Under a heavy-lift drone's centre frame goes a cover that keeps out mud and spray while a height radar and four radio aerials look down through it. The datum is the body's centre in the plane of the arms: the equipment reaches 46 mm below it, with the 36 mm aerials at (±72, ±215), 25 mm leg tubes come down at (±158, ±245) and start to lean outward 37 mm below it, and a load eye 100 × 16 mm hangs through the middle. The cover meets an upper one on foam squeezed to 2 mm, closes under four diagonal arms with 60 mm foam collars, leaves room for battery holders 262 mm wide from x = ±200 outward, and is screwed to posts with faces at (±60, ±294), 13 mm down; it may reach 65 mm down, and 120 are made a year.

Radar and radio have to pass, so the tray is ASA, vacuum formed and then routed. The volume is too small for an injection mould of this size.

It is 55 mm deep with a 2.5 mm wall, which leaves about 6 mm under the equipment near the middle and 2 to 3 mm at the outer edges of the aerials. The section is squarer than a plain arch, so the floor stays nearly level out to the legs. The sides have 3° of draft.

The leg holes are 36 mm for a 25 mm tube, because the tube is already bending where it passes through. The load eye gets an opening of 108 × 24 mm, 4 mm clear all round.

Half-round openings of 56.8 mm squeeze the arm collars, the battery notches have 3 mm of play, and four 10 mm holes take grommets for the edge screws.

Without foam, spray would get in through gaps of 3 mm at the battery holders, 4 mm round the load eye and 5 to 7 mm round the leaning legs, and through the load eye's upper slot, 56 × 14 mm and 44 to 58 mm down, which leads past the floor. Closed-cell foam closes them: 4.5 mm cord glued along the notches and 6 mm cord glued round the eye's opening, both squeezed by a third, a plug glued flush into the eye's slot, and rings of 25 × 42 mm, 15 mm long, on the legs. The foam is fitted after routing, so the program draws the tray without it. Water that still gets in leaves by two 5 mm drain holes in the floor, 22 mm to either side of the eye's middle.

CAD program (CadQuery, mm):

```python
"""Tray, drawn upside down: Z = 0 is the plane of the arms, and +Z points down from it."""

import math
import cadquery as cq

UP = (True, True, False)
ROOT_ANGLES = (45, 135, 225, 315)
COLLAR_D, COLLAR_L, COLLAR_R, COLLAR_SQUEEZE = 60, 38, 308, 1.6  # closed-cell EPDM foam, squeezed by a third
POST_SIDE = 13
SHELL_POST_X = 60
SHELL_POST_Y = 294
HANGER_L = 100
HANGER_T = 16
HOLDER_X = 200
HOLDER_W = 262
PACK_DEPTH = 105
HIP = (158, 245, 672)
SHELL_ROWS = ((0, 306, 108, 55), (26, 306, 111, 55), (52, 306, 119, 55), (78, 305, 123, 55), (104, 303, 119, 55), (130, 299, 106, 55),
              (156, 293, 95, 55), (180, 284, 93, 55), (202, 272, 95, 55), (222, 256, 95, 54), (240, 235, 91, 52), (255, 210, 83, 49),
              (268, 180, 71, 43), (278, 144, 54, 34), (285, 105, 32, 21))
TRAY_FULL = 5  # power of its superelliptic sections
SHELL_WALL, SHELL_DRAFT, SHELL_SKIRT, SEAM_GAP = 2.5, 3, 10, 2
NOTCH_PLAY, NOTCH_CORNER, LEG_HOLE_D = 3, 7, 36  # closed-cell foam fills the gaps at the holders, the legs and the load eye
GROMMET_HOLE = 10
TRAY_DRAIN_D, TRAY_DRAIN_Y = 5, 22  # in the floor, on both sides of the load eye


def polar(r, angle):
    return r * math.cos(math.radians(angle)), r * math.sin(math.radians(angle))


def shell_arch(x, length, height, power):
    """A superelliptic arch across the shell, from a skirt that is trimmed off, leaning in by the draft."""
    arch = []
    for k in range(25):
        c, s = polar(1, 7.5 * k)
        r = (abs(c) ** power + abs(s) ** power) ** (-1 / power)
        rise = (height + SHELL_SKIRT) * r * s
        arch.append(cq.Vector(x, (length - rise * math.tan(math.radians(SHELL_DRAFT))) * r * c, rise - SHELL_SKIRT))
    return arch


def within(arches, i, k, wall):
    """The point one wall under point k of arch i; the end arches stay flat, and the feet stay level."""
    last, p = len(arches) - 1, arches[i][k]
    along = arches[min(i + 1, last)][k] - arches[max(i - 1, 0)][k]
    across = arches[i][min(k + 1, 24)] - arches[i][max(k - 1, 0)]
    x, y, z = (p + along.cross(across).normalized() * wall).toTuple()
    return cq.Vector(x if 0 < i < last else p.x - math.copysign(wall, p.x), y, z if 0 < k < 24 else -SHELL_SKIRT - 1)


def shell_body(wall=0):
    """The solid that a shell encloses, dome up; with a wall, the room inside it."""
    rows = [(x, length, depth) for x, length, _, depth in SHELL_ROWS]
    rows = [(-x, length, depth) for x, length, depth in rows[:0:-1]] + rows
    arches = [shell_arch(*row, TRAY_FULL) for row in rows]
    if wall:
        arches = [[within(arches, i, k, wall) for k in range(25)] for i in range(len(arches))]
    wires = [
        cq.Wire.assembleEdges([cq.Edge.makeSpline(arch, parameters=list(range(25))), cq.Edge.makeLine(arch[-1], arch[0])])
        for arch in arches
    ]
    return cq.Workplane(obj=cq.Solid.makeLoft(wires))


def pack_notches():
    return (
        cq.Workplane("XY")
        .rarray(2 * (HOLDER_X - NOTCH_PLAY + PACK_DEPTH), 1, 2, 1)
        .box(2 * PACK_DEPTH, HOLDER_W + 2 * NOTCH_PLAY, 200, centered=UP)
        .edges("|Z")
        .fillet(NOTCH_CORNER)
    )


def tray_openings():
    eye = cq.Workplane("XY").box(HANGER_L + 8, HANGER_T + 8, 200, centered=UP).edges("|Z").fillet(NOTCH_CORNER)
    legs = cq.Workplane("XY").rarray(2 * HIP[0], 2 * HIP[1], 2, 2).circle(LEG_HOLE_D / 2).extrude(200)
    drains = cq.Workplane("XY").pushPoints([(0, -TRAY_DRAIN_Y), (0, TRAY_DRAIN_Y)]).circle(TRAY_DRAIN_D / 2).extrude(200)
    return eye.union(legs).union(drains)


collar = cq.Workplane("YZ").workplane(offset=COLLAR_R - COLLAR_L).circle(COLLAR_D / 2 - COLLAR_SQUEEZE).extrude(3 * COLLAR_L)
grommets = (
    cq.Workplane("XZ")
    .workplane(offset=SHELL_POST_Y)
    .pushPoints([(-SHELL_POST_X, POST_SIDE), (SHELL_POST_X, POST_SIDE)])
    .circle(GROMMET_HOLE / 2)
    .extrude(30)
    .mirror("XZ", union=True)
)

skin = (
    shell_body()
    .cut(shell_body(SHELL_WALL))
    .intersect(cq.Workplane("XY", origin=(0, 0, SEAM_GAP / 2)).box(800, 800, 200, centered=UP))
    .cut(pack_notches())
    .cut(tray_openings())
)
for a in ROOT_ANGLES:
    skin = skin.cut(collar.rotate((0, 0, 0), (0, 0, 1), a))

result = skin.cut(grommets)
```
